- Hollow shaft that drives two discs of a reducer. Depths run back from the output face.
- A fixed cable tube, 41 mm outside, passes through it.
- Two bearings of 60 mm bore sit at depths 10 to 20 and 56 to 66. A pressed sleeve fills 20 to 30 and a loose washer 54 to 56, both of 60 mm bore.
- Between them, two caged roller sets, 65 mm inside and 10.8 mm wide, run directly on the shaft. Their centres lie 1.3 mm off the axis, on opposite sides, and they must not touch each other.
- A gear of 58 mm bore sits at 66 to 82. It can take any key, and a circlip holds it.
- A seal's lip runs on 58 mm between 88 and 96. The shaft must end before 99.
- Torque 18 Nm, 54 Nm briefly. 400 a year.

The rollers need a hard track, so the shaft is 16MnCr5, turned from tube, carburised and ground. The bore is 43 mm, 1 mm clear of the tube, and flares to 54 mm at the rear.

Each eccentric is 64.997 mm across and stands 1.2 mm above the 60 mm journal even on its low side, so the sleeve and washer find a shoulder all round. A 72 mm collar, 1.8 mm thick, parts the roller sets. The tail drops to 58 mm for the gear and seal, with a taper at its end to lead the lip on.

The usual key for a 58 mm shaft sinks 6 mm and would leave 1 mm of wall. I use a 5 mm key, 12 mm long and sunk 3 mm, which leaves 4 mm. At 54 Nm it carries 1.9 kN on 2 × 7 mm of flank, or 133 MPa.

The part in build123d (millimetres):

```python
"""Crank. z runs to the rear from its front end, which lies 10 mm behind the output face."""

from build123d import *

EDGE = 0.5
SEAT = 0.01  # k5 under a bearing's inner ring
LEAD_IN, LEAD_IN_L = 0.6, 1.5  # taper on which a seal's lip rides onto its shaft
SLIP = 0.02
SIDE_PLAY = 0.05
CRANK_D = 60
CRANK_BEARING_W = 10
ECCENTRIC_D = 65
TAIL_D = 58
KEY_W = 5
KEY_L = 12
KEY_SUNK = 3
GEAR_CLIP_GROOVE = 55
GEAR_CLIP_GROOVE_W = 2.15
ROLLER_PLAY = 0.003
THROW = 1.3
DISC_T, SPACER_T = 11, 1.8
RING_W = 2 * DISC_T + SPACER_T + 4 * SIDE_PLAY
PLATE_T = 30
OPENING_DEPTH = 10
REAR_PLATE_AT = PLATE_T + RING_W
BORE_D, BORE_CHAMFER = 43, 1.8
FLARE_D, FLARE_L = 54, 20  # rear mouth of the cable way
COLLAR_D = 72  # between the roller sets
WASHER_T = 2
ECCENTRIC_W = (RING_W - SPACER_T) / 2
GEAR_AT = 72
GEAR_W = 10
REAR_BEARING_AT = REAR_PLATE_AT + WASHER_T
HUB_AT = REAR_BEARING_AT + CRANK_BEARING_W
GEAR_CLIP_AT = GEAR_AT + GEAR_W
KEY_AT = (HUB_AT + GEAR_CLIP_AT) / 2
CRANK_END_AT = 98


def contour(origin, *corners):
    """A turned contour as (radius, z), from corners (diameter, depth) or (diameter, depth, chamfer)."""
    plain = [Vector(corner[0] / 2, corner[1] - origin) for corner in corners]
    points = []
    for k, corner in enumerate(corners):
        if len(corner) == 2:
            points.append(plain[k])
        else:
            points += [plain[k] + (plain[n % len(plain)] - plain[k]).normalized() * corner[2] for n in (k - 1, k + 1)]
    return [(point.X, point.Y) for point in points]


CRANK_SECTION = contour(
    OPENING_DEPTH,
    (CRANK_D + SEAT, OPENING_DEPTH, EDGE), (CRANK_D + SEAT, PLATE_T + ECCENTRIC_W), (COLLAR_D, PLATE_T + ECCENTRIC_W),
    (COLLAR_D, REAR_PLATE_AT - ECCENTRIC_W), (CRANK_D + SEAT, REAR_PLATE_AT - ECCENTRIC_W), (CRANK_D + SEAT, HUB_AT, EDGE),
    (TAIL_D - SLIP, HUB_AT), (TAIL_D - SLIP, CRANK_END_AT - LEAD_IN_L), (TAIL_D - 2 * LEAD_IN, CRANK_END_AT),
    (FLARE_D, CRANK_END_AT), (BORE_D, CRANK_END_AT - FLARE_L), (BORE_D, OPENING_DEPTH, BORE_CHAMFER))


def half_section(points):
    with BuildSketch(Plane.XZ) as sketch:
        with BuildLine():
            Polyline(*points, close=True)
        make_face()
    return sketch.sketch


def annulus(outside, bore, z=0):
    with BuildSketch(Plane.XY.offset(z)) as sketch:
        Circle(outside / 2)
        Circle(bore / 2, mode=Mode.SUBTRACT)
    return sketch.sketch


with BuildPart() as crank:
    revolve(half_section(CRANK_SECTION), Axis.Z)
    # Two opposed eccentrics
    for side, at in ((1, PLATE_T), (-1, REAR_PLATE_AT - ECCENTRIC_W)):
        with BuildSketch(Plane.XY.offset(at - OPENING_DEPTH)):
            with Locations((side * THROW, 0)):
                Circle((ECCENTRIC_D - ROLLER_PLAY) / 2)
            Circle(TAIL_D / 2, mode=Mode.SUBTRACT)
        extrude(amount=ECCENTRIC_W)
    # Keyway and circlip groove of the gear
    with BuildSketch(Plane.YZ.offset(TAIL_D / 2 - KEY_SUNK)):
        with Locations((0, KEY_AT - OPENING_DEPTH)):
            SlotOverall(KEY_L, KEY_W, rotation=90)
    extrude(amount=KEY_W, mode=Mode.SUBTRACT)
    extrude(annulus(CRANK_D, GEAR_CLIP_GROOVE, GEAR_CLIP_AT - OPENING_DEPTH), GEAR_CLIP_GROOVE_W, mode=Mode.SUBTRACT)

result = crank.part
```
